We need a nut that holds a small gear on the end of a lead screw and also carries the magnet of an angle sensor. Quantity: 6,000 a year.

Take the gear's outer face as datum. The gear has a recess 6 mm across and 1.7 mm deep, and the nut must press on its floor. The screw's M2 × 0.25 stub ends 0.05 mm below the datum and has 1.0 mm of full thread. The magnet, 3 mm across and 1 mm thick and magnetised across its diameter, must sit centred on the axis, its outer face 1.0 mm above the datum. A sensor board lies 2.4 mm above the datum.

When the drive is pulled, the nut takes up to 550 N. It must come undone for service with an ordinary thin spanner.

The nut has two jobs on one axis, so thread and magnet seat should be cut in one chucking. I turn it from 303 stainless bar. That steel machines freely and is practically non-magnetic, so it does not short-circuit the magnet's field.

- The outside is 5.5 mm, which leaves 0.25 mm all round in the gear's recess.
- Overall length is 2.7 mm: 1.7 mm of thread down to the recess floor and 1.0 mm above the gear.
- The upper millimetre holds the magnet in a 3.1 mm seat, flush with the end, with room for adhesive.
- Two flats, 4.5 mm apart, are milled on that same millimetre, the only part a spanner can reach.
- With 1.0 mm of thread engaged, 550 N shears it at about 550 / (0.8 × π × 2 × 1.0) = 110 MPa, below the roughly 140 MPa at which 303 starts to yield in shear. The fine pitch puts four turns into that length.

The part in build123d (millimetres):

```python
"""Gear nut."""

import math
from build123d import *

FAR = 60  # reach of a cut that goes right through
GLUE = 0.05  # bond line
MAGNET_D, MAGNET_H = 3, 1
GEAR_W = 2.5
HUB_H = 0.4
SQUARE_L = 1.2
STUB_M = 2
GEAR_NUT_D = 5.5
GEAR_NUT_FLATS = 4.5


def rounded(corners):
    """A face through corners (u, v), or (u, v, radius) where it is rounded."""
    points, stops = [Vector(c[0], c[1]) for c in corners], []
    for k, (c, p) in enumerate(zip(corners, points)):
        a, b = (points[k - 1] - p).normalized(), (points[(k + 1) % len(points)] - p).normalized()
        half, r = math.radians(a.get_angle(b)) / 2, c[2] if len(c) > 2 else 0
        stops.append((p + a * (r / math.tan(half)), p + (a + b).normalized() * (r / math.sin(half) - r), p + b * (r / math.tan(half))) if r else (p,))
    return closed(stops)


def closed(stops):
    edges = []
    for here, there in zip(stops, stops[1:] + stops[:1]):
        if len(here) == 3:
            edges.append(Edge.make_three_point_arc(*here))
        edges.append(Edge.make_line(here[-1], there[0]))
    face = Face(Wire(edges))
    return face if face.normal_at().Z > 0 else -face


def turning(profile):
    """A piece turned about z from its (radius, z) outline."""
    with BuildPart() as piece:
        revolve(Plane.XZ * rounded(profile), Axis.Z)
    return piece.part


def gear_nut_profile():
    """z = 0 is the end that holds the magnet."""
    r, seat, end = GEAR_NUT_D / 2, MAGNET_D / 2 + GLUE, MAGNET_H + GEAR_W + HUB_H - SQUARE_L
    return [(seat, 0), (r, 0), (r, end), (STUB_M / 2, end), (STUB_M / 2, MAGNET_H), (seat, MAGNET_H)]


with BuildPart() as nut:
    add(turning(gear_nut_profile()))
    with BuildSketch():  # for a spanner
        Rectangle(FAR, FAR)
        Rectangle(GEAR_NUT_FLATS, FAR, mode=Mode.SUBTRACT)
    extrude(amount=MAGNET_H, mode=Mode.SUBTRACT)

result = nut.part
```
